This part forms the mouth of a hose coupling and carries the balls that lock the plug in. Heights run from the mouth.

- Plug collar: 18.6 mm, its rear edge at 7.7 when locked.
- Eight 4 mm balls, centres at height 6. They move between 11.33 mm from the axis (free) and 10.28 mm (locked), and must not fall inward when the plug is out.
- Ball keeper: 18.65 mm track, 45 degree cone, 20.1 mm skirt. It enters from the rear and must stop with its rim at 4.5, where the cone starts at 6.9.
- Release sleeve: 27.1 mm bore at the front, 24.8 mm land over the balls. Its 23.3 mm rib must stop at height 9. Its spring is 23.1 mm inside.
- Valve body: flange face at 26.7, 20.1 mm pilot from 18.4 to 20.9, then male M21 x 0.75; tightened to 5 Nm from the mouth end.
- Pull: 560 N at burst pressure.
- 50,000 a year, greased, indoors, 5 to 65 °C.

Everything inside enters from the rear, so the bores step outward that way: 18.7 mm at the mouth, a 45 degree cone that stops the keeper, then 20.2 mm and the thread. Stainless 304 tube suits this; it is turned with all fits in one chucking.

The ball holes are drilled in an indexing jig at 4.1 mm and end in a reamed 3.8 mm lip. The lip is 0.3 to 0.5 mm thick and holds each ball at its inner place. The keeper's cone cuts it away at the rear, which leaves about three quarters of the edge.

Outside, a 27 mm nose guides the release sleeve. The 24.6 mm ring behind it ends at height 9 and stops the sleeve's rib. The 22.8 mm tail passes inside the spring.

The tail is thinnest over the thread, 0.9 mm. Its 62 mm² carry 560 N at 9 MPa. Two 2 mm holes in the nose's face take a pin spanner.

The model, in FreeCAD:

```python
"""Ball cage."""

import FreeCAD as App
import Part
from FreeCAD import Vector
from math import radians, sqrt, tan

EDGE = 0.2
CHAMFER = 0.3
PLAY = 0.1  # on the diameter of what slides
MOUTH_D = 18.7
MOUTH_LEAD = 1
BREAK = 0.1
NOSE_D = 27
NOSE_L, RING_D, RING_END, TAIL_D, CAGE_L = 3.6, 24.6, 9, 22.8, 26.7
KEEPER_STOP, CAGE_BORE_D, CAGE_THREAD, CAGE_THREAD_L = 6.95, 20.2, 21, 6.2
PIN_D, PIN_DEPTH, PIN_CIRCLE = 2, 2, 23  # two holes in the nose's face take a pin spanner
BALLS, BALL_D, BALL_Z, BALL_DROP = 8, 4, 6, 1.05
BALL_HOLE_D, LIP_D, DRILL_POINT = BALL_D + PLAY, 3.8, 118  # a reamed lip, 0.3 to 0.5 thick, keeps a ball from falling in
KEEPER_D = MOUTH_D - PLAY / 2
BALL_R = (KEEPER_D + BALL_D) / 2
LIP_R = BALL_R - BALL_DROP - sqrt(BALL_D**2 - LIP_D**2) / 2


def revolved(profile):
    """Revolves (diameter, z) corners, listed from front to rear, about the axis."""
    parts = []
    for (d1, z1), (d2, z2) in zip(profile, profile[1:]):
        if z1 == z2:
            continue
        if d1 == d2:
            parts.append(Part.makeCylinder(d1 / 2, z2 - z1, Vector(0, 0, z1)))
        else:
            parts.append(Part.makeCone(d1 / 2, d2 / 2, z2 - z1, Vector(0, 0, z1)))
    return parts[0].multiFuse(parts[1:])


def cone_l(d1, d2, angle=45):
    """Length of a cone between two diameters, at an angle to the axis."""
    return abs(d1 - d2) / 2 / tan(radians(angle))


def rim(shape, z):
    """Circular edges of a disc at a height."""
    return [edge for edge in shape.Edges if abs(edge.CenterOfMass.z - z) < 1e-6]


CAGE_BORE = [(MOUTH_D + MOUTH_LEAD, 0), (MOUTH_D, MOUTH_LEAD), (MOUTH_D, KEEPER_STOP),
             (CAGE_BORE_D, KEEPER_STOP + cone_l(CAGE_BORE_D, MOUTH_D)), (CAGE_BORE_D, CAGE_L - CAGE_THREAD_L),
             (CAGE_THREAD, CAGE_L - CAGE_THREAD_L), (CAGE_THREAD, CAGE_L - BREAK), (CAGE_THREAD + 2 * BREAK, CAGE_L)]
PIN_HOLES = [Vector(0, side * PIN_CIRCLE / 2, 0) for side in (1, -1)]

nose = Part.makeCylinder(NOSE_D / 2, NOSE_L)
nose = nose.makeChamfer(CHAMFER, rim(nose, 0))
nose = nose.makeFillet(EDGE, rim(nose, NOSE_L))
ring = Part.makeCylinder(RING_D / 2, RING_END - NOSE_L, Vector(0, 0, NOSE_L))
ring = ring.makeFillet(EDGE, rim(ring, RING_END))
tail = Part.makeCylinder(TAIL_D / 2, CAGE_L - RING_END, Vector(0, 0, RING_END))
tail = tail.makeChamfer(EDGE, rim(tail, CAGE_L))
cage = nose.multiFuse([ring, tail]).cut(revolved(CAGE_BORE))

ball_hole = revolved([
    (LIP_D, 0),
    (LIP_D, LIP_R),
    (BALL_HOLE_D, LIP_R + cone_l(BALL_HOLE_D, LIP_D, DRILL_POINT / 2)),
    (BALL_HOLE_D, NOSE_D / 2),
])
ball_hole = ball_hole.rotated(Vector(0, 0, 0), Vector(0, 1, 0), 90).translated(Vector(0, 0, BALL_Z))
for i in range(BALLS):
    cage = cage.cut(ball_hole.rotated(Vector(0, 0, 0), Vector(0, 0, 1), 360 / BALLS * i))

pin_hole = revolved([(PIN_D, 0), (PIN_D, PIN_DEPTH), (0, PIN_DEPTH + cone_l(PIN_D, 0, DRILL_POINT / 2))])
for place in PIN_HOLES:
    cage = cage.cut(pin_hole.translated(place))

result = cage.removeSplitter()
Part.show(result)
```
